We need the two feelers of a ladybug toy for children of three and up. They show on both sides of the face, and must give way when the toy lands on them or a child falls on it.

Datum: floor z 0, x rearward, y across from the middle.

- The base's deck is at z 4.1. Behind the face it has two upright ribs with a gap from x −18.85 to −17.55. The front rib is 5 wide; the rear one is 8 wide, with a 2.1 opening in its middle.
- The shell comes down over the deck last. It leaves an opening on each side of the face, about y 7 to 12, closed above at z 5.5.
- The shell is 42 wide without the ball feet round its edge, and the feelers should stay within that.

300,000 toys a year, one pair each.

One soft TPE moulding makes both feelers, so there is a single piece to fit and no stiff point. A strap behind the face joins them. It is 1.4 thick in a 1.3 gap, so it wedges in place until the shell goes on. A key 2.0 wide in the rear rib's opening stops it sliding sideways.

The stalks are 1.9 thick and cut flat where they cross the deck. That leaves 1.4 of height, which fills the space up to the shell's edge. Outside they curve outward and up to balls of 3.9, blunt ends that measure 39.7 across both. The mould opens fore and aft, and its parting follows the stalks.

The part in CadQuery (millimetres):

```python
"""Antennae. Both feelers in one soft moulding; the strap between them lies behind the chin."""

import math
import cadquery as cq

RIM_Z, WAIST_Z, DOME_X = 3.0, 5.5, 1.9  # of the shell, which bounds the deck; its dome is widest at the waist
NOSE, TAIL, HALF_WIDTH, DOME_HEIGHT = 24.0, 23.6, 21.2, 29.3  # from the middle of the waist
FULL_NOSE, FULL_TAIL, FULL_SIDE, FULL_FACE = 2.5, 2.15, 2.1, 2.3  # 2 would be an ellipse
WALL, CROWN_WALL, INNER_LEAN = 1.4, 1.1, 0.02  # thinner at the crown, which keeps the weight low
VALLEY_DEPTH, VALLEY_HALF = 0.7, 1.8  # between the wing cases and round the face
FLARE_HALF, FLARE_HEIGHT = 5.0, 22.0  # the wing cases part toward the tail
FACE_HALF, FACE_HEIGHT, FACE_BULGE = 11.2, 18.4, 0.3
PLATE = 1.1
DECK_Z = RIM_Z + PLATE
STALK_D, BALL_D = 1.9, 3.9
STRAP_X, STRAP_WIDTH, STRAP_HEIGHT, STRAP_CORNER = -18.2, 1.4, 1.3, 0.5
STRAP_KEY = 2.0
STALK_Z = WAIST_Z - STALK_D / 2
STALK = [(-18.4, 8.0, STALK_Z), (-20.3, 9.9, STALK_Z), (-21.1, 12.5, 5.0), (-21.1, 15.5, 6.5), (-20.6, 17.9, 8.6)]


def dome_point(around, up, inside=False):
    """The skin, or the face inside it, in a direction from the middle of the waist; around is 0 at the nose."""
    u, v, w = -math.cos(up) * math.cos(around), math.cos(up) * math.sin(around), math.sin(up)
    length, full = (NOSE, FULL_NOSE) if u < 0 else (TAIL, FULL_TAIL)
    profile = ((abs(u) / (length - WALL * inside)) ** full + (w / (DOME_HEIGHT - CROWN_WALL * inside)) ** full) ** (1 / full)
    r = (profile**FULL_SIDE + (abs(v) / (HALF_WIDTH - WALL * inside)) ** FULL_SIDE) ** (-1 / FULL_SIDE)
    y, h = abs(r * v), r * w
    if u < 0:
        past_face = (((y / FACE_HALF) ** FULL_FACE + (h / FACE_HEIGHT) ** FULL_FACE) ** (1 / FULL_FACE) - 1) * FACE_HEIGHT
        past_spine = math.hypot(y, min(past_face, 0))
    else:
        past_face, past_spine = TAIL, max(y - FLARE_HALF * max(1 - (h / FLARE_HEIGHT) ** 2, 0), 0)

    def bank(distance):
        return 1 - math.exp(-((abs(distance) / (VALLEY_HALF * (1 + inside))) ** 3))

    rise = bank(past_face if past_face < 0 else past_face * (1 - h / DOME_HEIGHT / 2)) * bank(past_spine)
    r -= VALLEY_DEPTH * (1 - rise) * ((1 + w) / 2 if inside else 1)
    if inside:
        r -= INNER_LEAN * h * (1 - h / DOME_HEIGHT)
    elif past_face < 0:
        r += FACE_BULGE * rise * h / FACE_HEIGHT
    return cq.Vector(DOME_X + r * u, r * v, WAIST_Z + r * w)


def level(up, inside=False, count=160):
    """Points all round the dome, closer together at nose and tail, beginning on the right side between two feet."""
    turns = [2 * math.pi * (i / count + 0.3) for i in range(count)]
    return [dome_point(t - 0.22 * math.sin(2 * t) - 0.1 * math.sin(t), math.radians(up), inside) for t in turns]


def skirt(z, inward, inside=False, count=160):
    """The waist's outline, drawn in and set at another height."""
    middle = cq.Vector(DOME_X, 0, WAIST_Z)
    return [p - (p - middle).normalized() * inward + cq.Vector(0, 0, z - WAIST_Z) for p in level(0, inside, count)]


def deck(inward):
    """The chassis's outline, that far inside the shell's rim."""
    points = skirt(0, inward, inside=True, count=80)
    return cq.Workplane("XY").spline(points, periodic=True, parameters=list(range(len(points) + 1)), makeWire=True)


stalk = cq.Workplane("XY").spline(STALK)
root = cq.Plane(origin=STALK[0], normal=stalk.val().tangentAt(0))
tip = cq.Plane(origin=STALK[-1], normal=stalk.val().tangentAt(1))

feeler = cq.Workplane(root).circle(STALK_D / 2).sweep(stalk)
feeler = feeler.union(cq.Workplane(tip).sphere(BALL_D / 2))

strap = (
    cq.Workplane("XY", origin=(STRAP_X, 0, DECK_Z))
    .box(STRAP_WIDTH, 2 * STALK[0][1] + STALK_D, STRAP_HEIGHT, centered=(True, True, False))
    .edges("|Z")
    .fillet(STRAP_CORNER)
)
key = cq.Workplane("XY", origin=(STRAP_X, 0, DECK_Z)).box(
    STRAP_WIDTH, STRAP_KEY, STRAP_HEIGHT, centered=(False, True, False)
)

antennae = feeler.mirror("XZ", union=True).union(strap.union(key)).cut(deck(0).extrude(DECK_Z))

result = antennae
```
